This is the shell of the 10 kV fuse cabinet on an outdoor substation: back, sides and door jambs. Roof, sill and header are separate; the bottom stays open. Measure from the centre line, the underside and the jambs' front.

- Cabinet 1,000 wide, 600 deep; the 3 mm roof's top is at 1,145.
- Door 910 × 705, centred 399.5 up, lapping the opening by 9. Its inner face is 20 in front of the jambs, with a 6 mm sponge strip.
- Fuse rails, inside the back: M8 at ±360, heights 202.5, 326.5, 527.5, 651.5.
- Arrester shelf, outside the back: M8 at ±280, heights 982, 1,032.
- Line brackets, M10 at height 923: back ±415 and ±470, front ±470 (the header takes ±415). Four wires pull each bracket sideways with 150 N apiece, 219 above the bolts; front and back share this.
- One M40 gland a side, 90 behind the front, height 947.

Separate ties take the crane's pull. IP34, −45 to +40 °C; 300 a year.

Live 10 kV parts stand inside, so the shell has to be closed and dry. I fold back, sides and jambs from one 2 mm DC01 sheet, laser-cut and bent six times. The upright corners then need no welding, and the 892 mm door opening leaves room to take the work off the brake.

A lip along each jamb stands out 16 mm and sinks 2 mm into the door's sponge strip. Lip and jamb edge are cut away above and below the door, where header and sill fit in.

The line brackets load the sheet most. Four wires give 600 N, half of it on each arm. With the pull 219 mm above two bolts 55 mm apart, each bolt bears with 300 × 219/55 = 1.2 kN, or 1,200/(10 × 2) = 60 MPa on the hole's edge. How far the wall flexes round these bolts is to be tested.

The sheet is 1,142 mm high, so the roof rests on its top edge. All holes are cut in the flat. Paint comes after the welded fittings are on.

The model, in CadQuery:

```python
"""HV body."""

import cadquery as cq

SIDES = (-1, 1)
SHEET = 2
THICK = 3
CLEAR = {3: 3.4, 4: 4.5, 5: 5.5, 6: 6.6, 8: 9, 10: 11, 12: 13.5, 16: 17.5}
HALF = 500
LV_D = 400
HV_Z, HV_H, HV_D = 1573, 1145, 600
DOOR_W = 910
HV_DOOR_H = 705
HV_DOOR_Z = 1972.5
LAP, LIP = 9, 16  # the door's lap over the opening, and the rain lip's stand-out
OPENING, JAMB = DOOR_W / 2 - LAP, DOOR_W / 2 - LAP + 2 * SHEET
GLAND_HOLE = 40.3
LINE_GLAND = (490, 2520)
ARM_Z = 2521
ARM_FIX_X = (415, 470)
ARM_FIX_DOWN = 25
SHELF_FIX = [(s * 280, z) for s in SIDES for z in (2555, 2605)]
FUSE_Z = 2000
FUSE_BODY = 292
FUSE_CAP_L = 33
CLIP_Z = [FUSE_Z + s * (FUSE_BODY + FUSE_CAP_L) / 2 for s in SIDES]
FUSE_RAIL_FIX = (720, 124)


def corners(w, h):
    return [(sx * w / 2, sy * h / 2) for sx in SIDES for sy in SIDES]


def about(width, middle=0):
    return middle - width / 2, middle + width / 2


def holes(d, points, y, reach=15):
    """Round holes along y that run this far to both sides of each point."""
    return cq.Workplane("XZ", origin=(0, y, 0)).pushPoints(points).circle(d / 2).extrude(reach, both=True)


def wrap(deep, high, door_z, door_h):
    """Back, sides and jambs, with a rain lip along each side of the opening."""
    bend = 2 * SHEET  # outside radius; the inside radius is SHEET
    body = (
        cq.Workplane("XY")
        .moveTo(0, deep - SHEET)
        .lineTo(HALF - bend, deep - SHEET)
        .tangentArcPoint((HALF - SHEET, deep - bend), relative=False)
        .lineTo(HALF - SHEET, bend)
        .tangentArcPoint((HALF - bend, SHEET), relative=False)
        .lineTo(JAMB, SHEET)
        .tangentArcPoint((OPENING, -SHEET), relative=False)
        .lineTo(OPENING, -LIP)
        .lineTo(OPENING + SHEET, -LIP)
        .lineTo(OPENING + SHEET, -SHEET)
        .tangentArcPoint((JAMB, 0), relative=False)
        .lineTo(HALF - bend, 0)
        .tangentArcPoint((HALF, bend), relative=False)
        .lineTo(HALF, deep - bend)
        .tangentArcPoint((HALF - bend, deep), relative=False)
        .lineTo(0, deep)
        .close()
        .extrude(high)
        .mirror("YZ", union=True)
    )
    sill, head = about(door_h - 2 * LAP + 4 * SHEET, door_z)
    for low, top in ((0, sill), (head, high)):
        body = body.cut(
            cq.Workplane("XY", origin=(0, (SHEET - LIP) / 2, low))
            .rect(2 * JAMB, LIP + SHEET)
            .extrude(top - low)
        )
    return body


arm_z = ARM_Z - ARM_FIX_DOWN - HV_Z
back_fix = SHELF_FIX + [(x, z + dz) for z in CLIP_Z for x, dz in corners(*FUSE_RAIL_FIX)]

result = (
    wrap(HV_D, HV_H - THICK, HV_DOOR_Z - HV_Z, HV_DOOR_H)
    .cut(holes(CLEAR[10], [(s * x, arm_z) for s in SIDES for x in ARM_FIX_X], HV_D))
    .cut(holes(CLEAR[10], [(s * ARM_FIX_X[1], arm_z) for s in SIDES], 0))
    .cut(holes(CLEAR[8], [(x, z - HV_Z) for x, z in back_fix], HV_D))
    .cut(
        cq.Workplane("YZ")
        .center(LINE_GLAND[0] - LV_D, LINE_GLAND[1] - HV_Z)
        .circle(GLAND_HOLE / 2)
        .extrude(HALF + 15, both=True)
    )
)
```
